Long-nosed body for a racing quadcopter, at least 130 mm long; 100 a year, no tooling budget.

Datum: craft's centre, nose to -y, z from the arms' underside. The deck is at z = 5; the body covers a control board 42 mm across, with parts up to z = 17. M2 screws rise 3.5 mm above it at (±8.5, ±27.5); 2.2 mm locating holes are at (0, -27.5) and (-8.5, 32). Battery leads cross y = 27.5 within 3 mm of centre, up to z = 9.4. Propellers, 76 mm across, turn at (±56.6, ±56.6).

It holds a 14 mm wide camera with M2 side threads, pivoting at y = 14, z = 35.8, tilting 20 to 68 degrees up. The antenna head sits at y = 39, z = 39.3, leaning back 24 degrees on a 3.2 × 15 mm stalk with a 2.2 mm cable plug. A 10.6 mm wide USB plug enters from above, ahead of the camera. Landings put 100 N upward at y = -90.

With no tool to pay for, I print it in PA12 powder: shell, camera cheeks and feet in one piece, open below so that the powder falls out.

The landing decides the inside. The blow acts 62.5 mm ahead of the front feet, and the feet are 55 mm apart, so each front screw holds 107 N. The feet are 6.2 mm posts with melted-in M2 inserts, tied to the shell by 4.4 mm bulkheads; gussets lead the nose's lower edges into the front ones. Nose walls are about 1.3 mm.

Two 1.9 mm pegs find the deck. An arch 10.4 mm wide passes the battery leads. The cheeks stand 14.4 mm apart, with ramped pads that close to 14.0 mm, so the side screws clamp the camera at any tilt. The antenna stalk rests on a shoulder whose 2.6 mm square window lets its plug through. A 17.4 mm wide opening in the top of the nose admits the USB plug.

The part in CadQuery (millimetres):

```python
"""Canopy."""

import math

import cadquery as cq

M2_PRINTED = 2.4
INSERT_D, INSERT_L = 3.0, 4.0
WASHER_D = 4.0
LEAD_IN = 0.3
ARM_T, PLATE_T = 3.5, 1.5
DECK_Z = ARM_T + PLATE_T
CAMERA_W = 14.0
CAMERA_Y = 14.0
CAMERA_Z = 35.8
ANTENNA_Y, ANTENNA_Z, ANTENNA_LEAN = 39.0, 39.3, 24
STALK_D = 3.2
STALK_L = 15.0
WALL = 1.3
HULL_ROWS = [
    (-92, 14.0, 1.0, 13.6, 1.5, 12.6, 3.0, 10.0, 3.3, 7.2, 2.8, 2.6, 0.0),
    (-90, 17.6, 1.3, 17.2, 2.0, 14.8, 3.7, 10.7, 4.3, 7.3, 3.7, 2.1, 0.0),
    (-87, 20.0, 2.0, 19.5, 2.8, 16.2, 4.8, 11.5, 5.6, 7.4, 4.9, 2.0, 0.0),
    (-80, 22.8, 3.8, 22.1, 4.7, 18.2, 6.9, 13.2, 8.2, 7.8, 7.6, 2.1, 0.0),
    (-72, 25.1, 5.5, 24.3, 6.4, 19.8, 9.1, 15.3, 10.4, 9.6, 9.8, 2.8, 0.0),
    (-62, 27.4, 6.7, 26.4, 7.8, 21.0, 11.4, 17.5, 12.0, 13.6, 10.9, 4.4, 0.0),
    (-52, 29.2, 7.4, 28.1, 9.0, 22.2, 13.2, 19.0, 13.6, 16.6, 11.7, 6.3, 0.0),
    (-41, 30.8, 7.9, 29.7, 10.0, 23.8, 14.9, 20.2, 15.3, 18.6, 12.8, 8.0, 0.0),
    (-28, 32.2, 8.6, 31.0, 10.7, 25.7, 16.5, 21.2, 17.4, 19.6, 15.1, 8.6, 0.0),
    (-19, 33.0, 9.3, 31.7, 10.7, 27.0, 15.5, 21.8, 19.8, 17.2, 18.2, 9.4, 0.3),
    (-10, 33.2, 10.0, 32.0, 10.7, 27.5, 13.8, 22.4, 21.8, 14.6, 21.0, 9.9, 0.5),
    (1.5, 33.2, 10.3, 32.0, 10.6, 27.6, 12.1, 23.6, 22.4, 12.8, 22.6, 10.3, 0.3),
]
NOSE_SOLID, BLEND = 5.0, 0.7
HOOP_ROWS = [
    (23.1, -3, 10.2, 15.0, -3, 27.5, 8.0, -3, 29.5),
    (23.3, 5, 9.5, 14.3, 5, 27.0, 8.0, 5, 29.5),
    (22.9, 13, 8.8, 14.1, 13, 24.9, 8.0, 13, 28.6),
    (22.4, 21, 7.8, 15.6, 21, 21.1, 7.8, 21, 25.0),
    (21.5, 29, 7.6, 17.0, 29, 18.6, 7.6, 28, 22.1),
    (19.6, 37, 10.0, 17.9, 37.5, 17.1, 9.0, 35.5, 19.6),
    (16.8, 45, 12.6, 16.9, 45.5, 16.6, 9.0, 42, 18.9),
    (10.6, 53, 13.9, 10.6, 53, 17.4, 5.6, 46.8, 19.0),
    (0, 56.5, 14.6, 0, 56.5, 18.1, 0, 48.3, 19.2),
]
HOOP_WALL, CHEEK_BELLY, HOOP_CREASE = 1.5, 0.1, 6  # the cheek meets the rear bow in a crease at this row
POD_ROWS = [
    (-1.5, 27.4, 10.8, 29.5, 10.6, 31.6),
    (9.7, 27.4, 10.6, 33.0, 9.6, 39.3),
    (11.5, 27.0, 10.5, 34.0, 8.7, 41.7),
    (18.5, 23.5, 10.1, 37.0, 8.1, 43.4),
    (25, 22.3, 9.0, 36.0, 7.5, 42.5),
    (30.5, 23.2, 7.2, 32.0, 5.2, 39.3),
    (34, 25.0, 6.4, 29.5, 5.0, 33.0),
    (38, 26.6, 5.4, 27.6, 5.0, 28.6),
]
BAY_W, BAY_END_Y, HOOD_Y, HOOD_UNDER = CAMERA_W + 0.4, 24.0, 18.0, (42.2, 41.0)
HOOD_LIP = [(HOOD_Y + 0.1, 42.5), (19.0, 44.2), (21.2, 43.9), (21.5, 42.5)]  # y, z: the raised visor on the hood
POD_SEAM, SEAM_DEPTH = [(21.4, 45), (22.0, 45), (24.4, 37), (23.8, 37)], 0.3  # behind the visor and down both sides
CHEEK_NOTCH = [(9.9, 39.5), (11.2, 39.5), (11.2, 43), (9.9, 43)]  # where the cheek's sloping face ends
OPENING_Y, OPENING_L, OPENING_W = -21.0, 13.0, 17.4
NOSE_VENT = [(-79, 14.7), (-77, 11.3), (-68.5, 18.3)]  # y, z
DECK_VENT = [(-27.3, 29.6), (-28.2, 26.0), (-12.5, 28.3)]
INTAKE_BROW = [(-5.5, 27.3), (-0.7, 23.2), (0, 14.3), (4, 14.3), (4, 27.3)]
INTAKE_LIP = [(-5, 8), (-1.5, 8), (0.8, 14.6), (12.5, 25.7), (11, 28), (11, 35), (-5, 35)]
SCREW_SEAT_X, SCREW_SEAT_D = 8.8, WASHER_D + 0.5
CLAMP_D, CLAMP_RAMP = 6.0, 0.7  # a ramped pad inside each cheek, which the screw draws against the camera
STALK_HOLE, STALK_SEAT_D, STALK_SEAT_T, COAX_WINDOW = STALK_D + 0.4, 6.0, 1.5, 2.6  # the stalk stands on a shoulder whose square window lets its U.FL plug through
POST_X, POST_Y, POST_D, POST_H = 8.5, (-27.5, 27.5), 6.2, 9.5  # the canopy's feet
PEGS, PEG_D, PEG_L, PEG_FOOT_D, PEG_FOOT_H = [(0, POST_Y[0]), (-POST_X, 32.0)], 1.9, 1.4, 4.0, 6.0  # they find the top plate
BULKHEADS = [([(11.0, DECK_Z), (14.6, 9.5), (16.3, 17.5)], 0.22), ([(20.9, 8.4), (18.5, 14.5), (8.0, 18.0)], -0.04)]
BULKHEAD_T, ARCH_W, ARCH_TOP = 4.4, 10.4, 11.6
GUSSET = [(-29, [(7.0, 5.4), (10.8, 5.4), (14.4, 9.5), (15.3, 15.0)]), (-36, [(10.0, 8.2), (12.0, 8.0), (13.2, 8.8), (14.0, 13.0)]),
          (-48, [(10.8, 7.6), (11.1, 7.3), (11.5, 7.5), (12.0, 10.0)])]
POSTS = [(x, y) for y in POST_Y for x in (POST_X, -POST_X)]


def even(rows, count):
    """Rows at even steps, on curves that pass through the given ones and never overshoot them."""
    steps = [max(abs(v - u) for u, v in zip(a, b)) for a, b in zip(rows, rows[1:])]
    rates = [[(v - u) / h for u, v in zip(a, b)] for a, b, h in zip(rows, rows[1:], steps)]
    slopes = [rates[0], *([2 * p * q / (p + q) if p * q > 0 else 0 for p, q in zip(a, b)] for a, b in zip(rates, rates[1:])), rates[-1]]
    out = []
    for i in range(count):
        s, k = i * sum(steps) / (count - 1), 0
        while k < len(steps) - 1 and s > steps[k]:
            s, k = s - steps[k], k + 1
        t, h = s / steps[k], steps[k]
        out.append([(1 + 2 * t) * (1 - t) ** 2 * a + t * (1 - t) ** 2 * h * p + t * t * (3 - 2 * t) * b + t * t * (t - 1) * h * q
                    for a, b, p, q in zip(rows[k], rows[k + 1], slopes[k], slopes[k + 1])])
    return out


def section(corners, bows, blends):
    """A closed outline through corners. bows: how far the middle of each side is drawn aside; blends: how far each corner is rounded."""
    sides = []
    for k, (a, bow) in enumerate(zip(corners, bows)):
        n = (k + 1) % len(corners)
        b = corners[n]
        mid = (a + b) * 0.5 + bow * 2
        start, end = (p + (mid - p).normalized() * min(r, 0.3 * (b - a).Length) for p, r in ((a, blends[k]), (b, blends[n])))
        sides.append((start, mid, end, b, blends[n]))
    edges = []
    for (start, mid, end, corner, blend), following in zip(sides, sides[1:] + sides[:1]):
        edges.append(cq.Edge.makeBezier([start, mid, end]))
        if blend:
            edges.append(cq.Edge.makeBezier([end, corner, following[0]]))
    return cq.Wire.assembleEdges(edges)


def hull_section(row, wall=0.0):
    """Across the nose. With wall: the room inside, which is open below."""
    y, crown, *flat, hollow = row
    half = list(zip(flat[0::2], flat[1::2]))
    rise = crown - half[0][1]
    if wall:
        half = [(max(x - wall * side, 0.4), z - wall * down) for (x, z), side, down in zip(half, (1, 1.05, 1.15, 1.15, 1.05), (1.15, 0.5, 0.6, 0.3, 0))]
        (x0, z0), (x1, z1) = half[-2:]
        half[-1] = (x1 + (x1 - x0) * 2 / (z0 - z1), z1 - 2)
    bows = [(-0.7 * hollow, -0.7 * hollow) if k == 2 else (0, 0) for k in range(len(half) - 1)]
    blends = [0 if wall else BLEND] * (len(half) - 1) + [0]
    corners = [cq.Vector(x, y, z) for x, z in half] + [cq.Vector(-x, y, z) for x, z in half[::-1]]
    bows = [cq.Vector(x, 0, z) for x, z in bows] + [cq.Vector()] + [cq.Vector(-x, 0, z) for x, z in bows[::-1]] + [cq.Vector(0, 0, rise)]
    return section(corners, bows, blends + blends[::-1])


def hoop_section(row):
    """An angle: the cheek's bellied outer wall and its top band."""
    low, top, inner = (cq.Vector(*row[k:k + 3]) for k in (0, 3, 6))
    up, across = (top - low).normalized(), (inner - top).normalized()
    behind, under = (across - up * across.dot(up)).normalized(), (across * up.dot(across) - up).normalized()
    knee = top + (behind + under) * (HOOP_WALL / (1 + behind.dot(under)))
    belly = behind * (-CHEEK_BELLY * max((top - low).Length - 6, 0))
    corners = [low, top, inner, inner + under * HOOP_WALL, knee, low + behind * HOOP_WALL]
    return section(corners, [belly, cq.Vector(), cq.Vector(), cq.Vector(), belly, cq.Vector()], [0, BLEND, 0, 0, 0, 0])


def pod_section(y, under, side_x, side_z, top_x, top_z, sunk):
    half = [(side_x - sunk, under), (side_x - sunk, side_z), (top_x - sunk, top_z - sunk)]
    corners = [cq.Vector(x, y, z) for x, z in half] + [cq.Vector(-x, y, z) for x, z in half[::-1]]
    return section(corners, [cq.Vector()] * 6, [0, 2 * BLEND, BLEND, BLEND, 2 * BLEND, 0])


def slab(outline, half_width):
    """An outline in y, z, carried half_width to both sides of the middle."""
    return cq.Workplane("YZ", origin=(-half_width, 0, 0)).polyline(outline).close().extrude(2 * half_width)


rows = even(HULL_ROWS, 26)
room_rows = [r for r in rows if r[0] > HULL_ROWS[0][0] + NOSE_SOLID] + [[rows[-1][0] + 3, *rows[-1][1:]]]
hull = cq.Solid.makeLoft([hull_section(r) for r in rows])
room = cq.Solid.makeLoft([hull_section(r, WALL) for r in room_rows])
other_side = [[-v if k % 3 == 0 else v for k, v in enumerate(r)] for r in HOOP_ROWS[-2::-1]]
bows = [hoop_section(r) for r in HOOP_ROWS + other_side]
hoop = [cq.Solid.makeLoft(run) for run in (bows[:HOOP_CREASE + 1], bows[HOOP_CREASE:-HOOP_CREASE], bows[-HOOP_CREASE - 1:])]
pod, under_seam = (cq.Solid.makeLoft([pod_section(*r, sunk) for r in POD_ROWS], True) for sunk in (0, SEAM_DEPTH))
reach = 30
cheeks = cq.Workplane(obj=hoop[0]).union(hoop[1]).union(hoop[2]).cut(slab(INTAKE_LIP, reach))
seam = slab(POD_SEAM, reach).cut(under_seam)

# The nose: a shell with two vents and the intake's brow in each side, and the opening in its top
canopy = cq.Workplane(obj=hull).cut(room)
for window in (NOSE_VENT, DECK_VENT, INTAKE_BROW):
    canopy = canopy.cut(slab(window, reach))
opening = (
    cq.Workplane("XY", origin=(0, 0, CAMERA_Z - CAMERA_W / 2))
    .moveTo(-OPENING_W / 2, OPENING_Y + OPENING_L)
    .ellipseArc(OPENING_W / 2, OPENING_L, 180, 360)
    .lineTo(OPENING_W / 2, OPENING_Y + 2 * OPENING_L)
    .lineTo(-OPENING_W / 2, OPENING_Y + 2 * OPENING_L)
    .close()
    .extrude(reach)
)
canopy = canopy.cut(opening).union(cheeks)

# The camera pod: two cheeks, a hood and a tail that holds the antenna
front, floor, sky = POD_ROWS[0][0] - 1, CAMERA_Z - 16, CAMERA_Z + 16
bay = [(front, floor), (BAY_END_Y, floor), (BAY_END_Y, HOOD_UNDER[1]), (HOOD_Y, HOOD_UNDER[0]), (HOOD_Y, sky), (front, sky)]
canopy = (
    canopy.union(pod)
    .cut(slab(bay, BAY_W / 2))
    .union(slab(HOOD_LIP, CAMERA_W / 2))
    .cut(slab(CHEEK_NOTCH, reach))
    .cut(seam)
)
for side in (1, -1):
    outward = cq.Vector(side, 0, 0)
    camera = cq.Vector(0, CAMERA_Y, CAMERA_Z)
    clamp = cq.Solid.makeCone(CLAMP_D / 2, CLAMP_D / 2 + 2 * CLAMP_RAMP, BAY_W - CAMERA_W, camera + outward * (CAMERA_W / 2), outward)
    screw = cq.Solid.makeCylinder(M2_PRINTED / 2, SCREW_SEAT_X, camera, outward)
    seat = cq.Solid.makeCylinder(SCREW_SEAT_D / 2, 4, camera + outward * SCREW_SEAT_X, outward)
    canopy = canopy.union(clamp).cut(screw).cut(seat)

lean = math.radians(ANTENNA_LEAN)
stalk = cq.Workplane(cq.Plane((0, ANTENNA_Y, ANTENNA_Z), (1, 0, 0), (0, -math.sin(lean), -math.cos(lean))))
canopy = (
    canopy.union(stalk.workplane(offset=STALK_L - STALK_SEAT_T).circle(STALK_SEAT_D / 2).extrude(2 * STALK_SEAT_T))
    .cut(stalk.circle(STALK_HOLE / 2).extrude(STALK_L))
    .cut(stalk.workplane(offset=STALK_L).rect(COAX_WINDOW, COAX_WINDOW).extrude(4))
)

# Two bulkheads with gussets, four feet for heat-set inserts and two pegs
for y, (outline, run) in zip(POST_Y, BULKHEADS):
    ends = []
    for dy in (-BULKHEAD_T / 2, BULKHEAD_T / 2):
        half = [(x + run * dy, y + dy, z) for x, z in outline]
        ends.append(cq.Wire.makePolygon([cq.Vector(*p) for p in half] + [cq.Vector(-px, py, pz) for px, py, pz in half[::-1]], close=True))
    canopy = canopy.union(cq.Solid.makeLoft(ends, True))
for side in (1, -1):
    ribs = [cq.Wire.makePolygon([cq.Vector(side * x, y, z) for x, z in outline[::side]], close=True) for y, outline in GUSSET]
    canopy = canopy.union(cq.Solid.makeLoft(ribs, True))
arch = (
    cq.Workplane("XY")
    .box(ARCH_W, 2 * BULKHEAD_T, 2 * (ARCH_TOP - DECK_Z))
    .edges("|Y")
    .fillet(2.0)
    .translate((0, POST_Y[1], DECK_Z))
)
canopy = canopy.cut(arch)

deck = cq.Workplane("XY", origin=(0, 0, DECK_Z))
pegs = deck.pushPoints(PEGS).circle(PEG_D / 2).extrude(-PEG_L).faces("<Z").edges().chamfer(LEAD_IN)
canopy = (
    canopy.union(deck.pushPoints(PEGS).circle(PEG_FOOT_D / 2).extrude(PEG_FOOT_H))
    .union(pegs)
    .union(deck.pushPoints(POSTS).circle(POST_D / 2).extrude(POST_H))
    .cut(deck.pushPoints(POSTS).circle(INSERT_D / 2).extrude(INSERT_L + 1))
)
for x, y in POSTS:
    canopy = canopy.cut(cq.Solid.makeCone(INSERT_D / 2 + LEAD_IN, INSERT_D / 2, LEAD_IN, cq.Vector(x, y, DECK_Z), cq.Vector(0, 0, 1)))

result = canopy
```
